- Upper shell of the wing that presses two electrodes on the back of the forearm. It hides their leads and keeps the wing on its ball.
- Datum: x along the wing, y across, z away from the arm. The skin side is a cylinder of radius 50 with its crest on the x axis.
- Below: a plate 1.6 mm thick on that cylinder, spanning x −65 to 76 and y −35 to 38. Its screw holes (x/y): −45/−7, 7/−13, −6/13, 54/−8, 54/11.
- Ball, 10 mm in diameter, at (26, 4, 7), on a 6.4 mm neck from above. The wing tilts −13° to 7° and leans −7° to 12°.
- Two 5 mm pegs come down 10.5 mm to each side of the ball, on a line turned about 4° from x: at x/y 15.5/4.7 and 36.4/3.4 with the wing at rest. They must stop the wing's turning after about 5°.
- The plate takes the forearm's push. This shell carries the hanging wing, about 1 N, and handling.
- 2,000 a year.

The forearm's push goes into the plate, so this shell needs little strength. It should be light and smooth, and ABS moulded with a 1.8 mm wall does that.

The outside is one low crown, about 10 mm over the skin side, falling to the rim all round so that sleeves slide over it.

A collar of 13.6 mm stands round the ball. Its seat is 10.2 mm in diameter, and the throat above narrows to 8.8 mm, so the ball can't come out. The throat flares at 45° toward the top, which gives the 6.4 mm neck its room to tilt.

The pegs pass through openings of 7.2 mm. That is 1.1 mm of play at 10.5 mm from the ball, or 6° of turn.

Five bosses, 4.4 mm in diameter with 1.6 mm pilot holes, take thread-forming screws from the skin side, so the outside shows none.

The part in build123d (millimetres):

```python
"""Wing cover."""

import math
from functools import cache
from build123d import *

def frame(origin, yaw=0, pitch=0, roll=0):
    return Pos(origin) * Rot(Z=yaw) * Rot(Y=-pitch) * Rot(X=roll)


def at(place, *point):
    return (place * Pos(*point)).position


WALL = 1.8
LINING = 1.6  # covers on the skin side
DRAFT = 1
SCREW_HEAD_D = 3.8
SCREW_HEAD_H = 1.7
PILOT_D = 1.6
BOSS_D = 4.4
HINGE, ARM_PITCH = Vector(7, 0, 52), 12
ARM = frame(HINGE, 0, ARM_PITCH)
WING = frame((92, 46, 80.5), 4, 7, 3)
WING_R = 50
WING_ROWS = [  # near edge, far edge, height over the cylinder
    ((-65, -12), (-65, -5), -2), ((-63, -21), (-65, 8), 4.5), ((-56, -25), (-59, 22), 7.8), ((-45, -27), (-48, 31), 9.2),
    ((-24, -29), (-26, 35), 9.4), ((0, -32), (0, 37), 9.8), ((24, -35), (24, 37.5), 9.6), ((44, -35), (44, 37.5), 9.8),
    ((58, -30), (59, 38), 9.5), ((69, -19), (70, 38), 7), ((74, -6), (75, 33), 4), ((76, 9), (76, 19), -3)]
WING_CROWN = [(0, 0.2), (0.005, 0.52), (0.04, 0.78), (0.15, 0.92), (0.32, 0.99), (0.5, 1)]
WING_SCREWS = [(-45, -7), (7, -13), (-6, 13), (54, -8), (54, 11)]
BALL = Vector(26, 4, 7)
BALL_D = 10
BALL_DROP = 5.5
COLLAR_D = 13.6
COLLAR_H = 3.8
COLLAR_BORE = 8.8
PEG_X = 10.5
PEG_HOLE_D = 7.2
BALL_SEAT_D = BALL_D + 0.2
WING_FLOOR = 1


def curve(points, closed=False):
    """A smooth curve that follows its control points."""
    n = len(points)
    return Edge.make_bspline(points, list(range(n + 1)) if closed else [0] * 3 + list(range(n - 2)) + [n - 3] * 3, 3, periodic=closed)


def blend(rows, t):
    """The control points of the section at row number t, which may lie between two rows."""
    rows = [[2 * a - b for a, b in zip(rows[0], rows[1])], *rows, [2 * a - b for a, b in zip(rows[-1], rows[-2])]]
    k = min(int(t), len(rows) - 4)
    t -= k
    w = ((1 - t) ** 3, 3 * t**3 - 6 * t * t + 4, -3 * t**3 + 3 * t * t + 3 * t + 1, t**3)
    return [(a * w[0] + b * w[1] + c * w[2] + d * w[3]) / 6 for a, b, c, d in zip(*rows[k:k + 4])]


def flattened(points):
    normal = (points[-1] - points[0]).cross(points[len(points) // 2] - points[0]).normalized()
    return [p - normal * (p - points[0]).dot(normal) for p in points]


def arched(points):
    return Wire([curve(points), Edge.make_line(points[-1], points[0])])


def flow(rows, span=None, section=arched, per_row=2):
    """A solid lofted through the rows, or through a span of them."""
    first, last = span or (0, len(rows) - 1)
    count = max(round((last - first) * per_row), 16)
    cuts = [blend(rows, first + (last - first) * k / count) for k in range(count + 1)]
    return Solid.make_loft([section(points) for points in (flattened(cuts[0]), *cuts[1:-1], flattened(cuts[-1]))])


def heading(points, k):
    """The direction of a chain of points at its point k."""
    return sum(((b - a).normalized() for a, b in zip(points[max(k - 1, 0):k + 1], points[max(k, 1):k + 2])), Vector()).normalized()


def hollowed(rows, walls, past=1.5):
    """The rows of the room inside a wall, which may differ from row to row; it runs out past the rim."""
    walls = walls if isinstance(walls, tuple) else [walls] * len(rows)
    room = [[p + heading([r[j] for r in rows], i).cross(heading(row, j)).normalized() * walls[i] for j, p in enumerate(row)] for i, row in enumerate(rows)]
    return [[r[0] + (o[0] - o[1]).normalized() * past, *r[1:-1], r[-1] + (o[-1] - o[-2]).normalized() * past] for r, o in zip(room, rows)]


def sleeve(radius, low, high):
    """The layer from low to high over a hollow cylinder that touches z = 0 along the x axis."""
    with BuildPart() as layer:
        with BuildSketch(Plane.YZ.offset(-150)):
            with Locations((0, radius)):
                Circle(radius - low)
                Circle(radius - high, mode=Mode.SUBTRACT)
            Polygon((0, radius), (-2 * radius, 0.6 * radius), (-2 * radius, -radius), (2 * radius, -radius), (2 * radius, 0.6 * radius), align=None, mode=Mode.INTERSECT)
        extrude(amount=400)
    return layer.part


def pin(place, diameter, low, high, draft=0):
    """A round boss or hole along z of a place. It has its diameter at high, and widens toward low by the draft."""
    length = abs(high - low)
    plane = Plane(place * Pos(0, 0, low) * Rot(X=0 if high > low else 180))
    if draft:
        return Solid.make_cone(diameter / 2 + length * math.tan(math.radians(draft)), diameter / 2, length, plane)
    return Solid.make_cylinder(diameter / 2, length, plane)


def on_wing(x, y, height=0):
    return Vector(x, y, math.sqrt(WING_R**2 - y * y) - WING_R + height)


@cache
def wing_rows():
    crown = WING_CROWN + [(1 - s, t) for s, t in WING_CROWN[-2::-1]]
    rows = []
    for near, far, height in WING_ROWS:
        spot = lambda s: tuple(Vector(far) + (Vector(near) - Vector(far)) * s)[:2]
        foot = min(height, 1) - 2
        rows.append([on_wing(*spot(-0.002), foot), *(on_wing(*spot(s), foot + (height - foot) * t) for s, t in crown), on_wing(*spot(1.002), foot)])
    return rows


@cache
def wing_skin():
    return flow(wing_rows(), per_row=3)


def wing_sleeve(low, high):
    """A layer over the wing's skin side, measured toward the forearm."""
    return Rot(X=180) * sleeve(WING_R, low, high)


def wing_seat(x, y):
    return round(on_wing(x, max(abs(y) - SCREW_HEAD_D / 2, 0)).Z + SCREW_HEAD_H + 0.2, 1)


NECK = at(ARM.inverse() * WING, *BALL) + Vector(0, 0, BALL_DROP)
PEGS = [at(WING.inverse() * ARM * Pos(NECK), k * PEG_X, 0, -BALL_DROP + 1) for k in (-1, 1)]

with BuildPart() as room:
    add(flow(hollowed(wing_rows(), WALL), (0.3, len(WING_ROWS) - 1.3), per_row=3))
    add([pin(Pos(x, y), BOSS_D, 15, wing_seat(x, y) + WING_FLOOR, DRAFT) for x, y in WING_SCREWS], mode=Mode.SUBTRACT)
with BuildPart() as cover:
    add(wing_skin())
    add(room.part, mode=Mode.SUBTRACT)
    add(wing_sleeve(-LINING, 30), mode=Mode.SUBTRACT)
    add(pin(Pos(BALL), COLLAR_D, 0, COLLAR_H, DRAFT))
    with Locations(BALL):
        Sphere(BALL_SEAT_D / 2, mode=Mode.SUBTRACT)
    add([pin(Pos(BALL), COLLAR_BORE, 0, 6), pin(Pos(BALL), COLLAR_BORE, 6, COLLAR_H - 0.6, 45), *(pin(Pos(peg), PEG_HOLE_D, -5, 6) for peg in PEGS)], mode=Mode.SUBTRACT)
    add([pin(Pos(x, y, wing_seat(x, y)), PILOT_D, 0, 5.5) for x, y in WING_SCREWS], mode=Mode.SUBTRACT)

result = cover.part
```
